- Long side member of the base of a laboratory positioning machine. It ties the cross members together and carries one side of a bridge.
- All positions count from its front end.
- Four cross members, 40 x 40 mm, butt against its inner side at 20, 422, 762 and 904 mm. Each has an M8 thread in its axis.
- Two posts, 40 x 40 mm, stand on top at 637 and 827 mm, with M8 threads in their feet.
- A tie lies on top between the posts, held by M8 at 692 and 772 mm.
- A base plate on top and castor plates below need M6 fixings that can be placed along the length.
- The base is 930 mm long overall, including a 3 mm cap on each end.
- Load: about half of an 80 kg machine. Dry laboratory.
- 20 a year.

Fixings are wanted on three sides and partly at free positions, so I use 40 x 40 T-slot profile in 6063-T6, sawn to 924 mm to leave room for the caps. The only other work is drilling and counterboring.

The cross members' M8 screws have their heads inside the slot, where no key can reach. A 7 mm hole straight through the rail at each one lets the key in; the tie's two screws get the same.

The posts carry the bridge, so their screws shouldn't hang on the thin slot lips. They come from below through 9 mm holes, with 14 mm counterbores sunk 14 mm deep. That is 0.5 mm past the slot's floor, so each head has a flat seat on the core. It leaves 26 mm under the head, and an M8x45 screw reaches 19 mm into the post.

The model, in FreeCAD:

```python
"""Side rail, along +Z from its front end, with its underside toward +Y."""

import FreeCAD as App
import Part
from FreeCAD import Vector

CELL = 40
HALF = CELL / 2
SLOT_MOUTH, SLOT_LIP, SLOT_ROOM, SLOT_DEPTH = 8.2, 2.5, 20.4, 13.5
PROFILE_SKIN, PROFILE_WEB, PROFILE_R, CORE_D = 1.6, 1.2, 3, 6.8
KEY_D = 7  # the way of a key to a screw head that lies in a slot
CAP_T = 3
FRONT, REAR = -620, 310
SIDE_RAIL_L = REAR - FRONT - 2 * CAP_T
BAY = 150
DEPTH = BAY + 2 * CELL
SUB_Y = -195
SUB_BOLT_Y = 340
CLEAR = {3: 3.4, 4: 4.5, 5: 5.5, 6: 6.6, 8: 9}
COUNTERBORE = {3: 6, 4: 7.5, 5: 9.5, 6: 11, 8: 14}


def both(v):
    return (-v, v)


def row(pitch, count, middle=0):
    return [middle + pitch * (k - (count - 1) / 2) for k in range(count)]


def mirrored(half):
    """A closed outline from its right half."""
    return [*half, *[(-x, y) for x, y in reversed(half) if x]]


CROSS_Y = (FRONT + CAP_T + HALF, SUB_Y, SUB_Y + SUB_BOLT_Y, REAR - CAP_T - HALF)


def slot_outline():
    """A T-slot in the +y face of one cell."""
    floor, room = HALF - SLOT_DEPTH, SLOT_ROOM / 2
    return mirrored([(floor - PROFILE_WEB, floor), (room, room + PROFILE_WEB), (room, HALF - SLOT_LIP),
                     (SLOT_MOUTH / 2, HALF - SLOT_LIP), (SLOT_MOUTH / 2, HALF + 1)])


VOID_IN, VOID_OUT = SLOT_ROOM / 2 + PROFILE_SKIN, HALF - PROFILE_SKIN


def rounded_bar(x, y, side, r):
    """A square bar as long as the rail, centred on x, y, with its long edges rounded."""
    bar = Part.makeBox(side, side, SIDE_RAIL_L, Vector(x - side / 2, y - side / 2, 0))
    return bar.makeFillet(r, [e for e in bar.Edges if e.BoundBox.ZLength > SIDE_RAIL_L / 2])


def along_rail(ys):
    return [y - FRONT - CAP_T for y in ys]


# Profile
rail = rounded_bar(0, 0, CELL, PROFILE_R)
voids = [Part.makeCylinder(CORE_D / 2, SIDE_RAIL_L)]

points = [Vector(x, y, 0) for x, y in slot_outline()]
slot = Part.Face(Part.makePolygon(points + points[:1])).extrude(Vector(0, 0, SIDE_RAIL_L))
for turn in (0, 90, 180, 270):
    voids.append(slot.rotated(Vector(0, 0, 0), Vector(0, 0, 1), turn))

corner = (VOID_IN + VOID_OUT) / 2
for x in both(corner):
    for y in both(corner):
        voids.append(rounded_bar(x, y, VOID_OUT - VOID_IN, 1.4))

rail = rail.cut(voids)

# Holes
holes = []
for z in along_rail(CROSS_Y):  # key
    holes.append(Part.makeCylinder(KEY_D / 2, CELL, Vector(HALF, 0, z), Vector(-1, 0, 0)))
for z in along_rail((HALF, DEPTH - HALF)):  # posts
    top = Vector(0, HALF, z)
    holes.append(Part.makeCylinder(CLEAR[8] / 2, CELL, top, Vector(0, -1, 0)))
    holes.append(Part.makeCylinder(COUNTERBORE[8] / 2, SLOT_DEPTH + 0.5, top, Vector(0, -1, 0)))
for z in along_rail(row(80, 2, DEPTH / 2)):  # tie
    holes.append(Part.makeCylinder(KEY_D / 2, CELL, Vector(0, HALF, z), Vector(0, -1, 0)))

result = rail.cut(holes)
Part.show(result)
```
